Four struts brace the plastic deck of an underwater vehicle against its base, and each strut end needs a foot. That makes 960 feet a year.

The foot sits on a flat HDPE plate with two M5 steel inserts 36 mm apart. Taking its sole as datum, the strut's pivot lies 15 mm up, midway between the screws, with its axis parallel to the line through them. The strut ends in a standard rod end: 6 mm bore, 9 mm wide over the ball, 18 mm across the eye. It leans 21° from upright, square to the pivot's axis.

A knock on the vehicle's side pushes or pulls along the strut with 840 N. Keep within 60 x 30 mm on the plate. Fitters must be able to pull the pivot out from one side with a hex key while the foot stays screwed down. Sea water, no maintenance.

At 960 a year a small fork like this repays a wax tool. Milling each from a block would turn most of it to chips. It is investment-cast in 316 with its screw holes; only the sole is faced and the pivot holes drilled.

The sole is a 50 x 24 mm slot shape, 4 mm thick. The 18 mm eye then clears it by 2 mm. Two lugs stand 9.4 mm apart, which gives the rod end 0.2 mm each side.

An M6 cap screw is the pivot. The lug under its head is 4.6 mm with a 6.2 mm hole; the far lug is 6 mm and tapped, one diameter of thread. Together with the gap they make 20 mm, so a standard screw ends flush.

The upright part of the pull is 840 × cos 21° = 784 N. The sideways part, 840 × sin 21° = 301 N, acts 15 mm up and tips the foot over the edge of its sole, 12 mm from the line of the screws. That adds 301 × 15 / 12 = 376 N, so each screw holds (784 + 376) / 2 = 580 N. The sole bends most between the lugs. With 11 mm from a screw to the middle of its lug, that is about 580 × 11 / 64 = 100 MPa, half of the 205 MPa at which cast 316 yields. Roots of 1 mm radius ease the corners round the lugs.

The part in FreeCAD (millimetres):

```python
"""Strut foot."""

import FreeCAD as App
import Part
from FreeCAD import Vector

CLEARANCE = {2.5: 2.9, 3: 3.4, 4: 4.5, 5: 5.5, 6: 6.6, 8: 9, 10: 11}
FOOT_L, FOOT_W, FOOT_T, FOOT_PIN, FOOT_GAP, FOOT_LUGS, FOOT_LUG_R, FOOT_SCREW = 50, 24, 4, 15, 9.4, (4.6, 6), 8, 18  # lugs: under the pin's head, tapped


def PlainHole(d, depth, origin, z):
    """A hole that runs down from its place."""
    return Part.makeCylinder(d / 2, depth, origin, z * -1)


r = FOOT_W / 2
y = FOOT_L / 2 - r
outline = Part.Wire([
    Part.LineSegment(Vector(r, -y, 0), Vector(r, y, 0)).toShape(),
    Part.Arc(Vector(r, y, 0), Vector(0, y + r, 0), Vector(-r, y, 0)).toShape(),
    Part.LineSegment(Vector(-r, y, 0), Vector(-r, -y, 0)).toShape(),
    Part.Arc(Vector(-r, -y, 0), Vector(0, -y - r, 0), Vector(r, -y, 0)).toShape(),
])
foot = Part.Face(outline).extrude(Vector(0, 0, FOOT_T))

lugs = []
for s, thickness in zip((-1, 1), FOOT_LUGS):
    y = s * FOOT_GAP / 2
    a = Vector(-FOOT_LUG_R, y, FOOT_PIN)
    b = Vector(-FOOT_LUG_R, y, 0)
    c = Vector(FOOT_LUG_R, y, 0)
    d = Vector(FOOT_LUG_R, y, FOOT_PIN)
    profile = Part.Wire([
        Part.LineSegment(a, b).toShape(),
        Part.LineSegment(b, c).toShape(),
        Part.LineSegment(c, d).toShape(),
        Part.Arc(d, Vector(0, y, FOOT_PIN + FOOT_LUG_R), a).toShape(),
    ])
    lugs.append(Part.Face(profile).extrude(Vector(0, s * thickness, 0)))
foot = foot.multiFuse(lugs).removeSplitter()

# the feet of the lugs, on top of the plate
edges = [
    e for e in foot.Edges
    if abs(e.CenterOfMass.z - FOOT_T) < 0.001
    and abs(e.CenterOfMass.x) < FOOT_LUG_R + 0.001
    and abs(e.CenterOfMass.y) < FOOT_GAP / 2 + max(FOOT_LUGS) + 0.001
]
foot = foot.makeFillet(1, edges)

holes = [PlainHole(CLEARANCE[5], FOOT_T, Vector(0, s * FOOT_SCREW, FOOT_T), Vector(0, 0, 1)) for s in (-1, 1)]
for s, d, thickness in zip((-1, 1), (6.2, 6), FOOT_LUGS):
    holes.append(PlainHole(d, thickness, Vector(0, s * (FOOT_GAP / 2 + thickness), FOOT_PIN), Vector(0, s, 0)))
for hole in holes:
    foot = foot.cut(hole)

result = foot
Part.show(result)
```
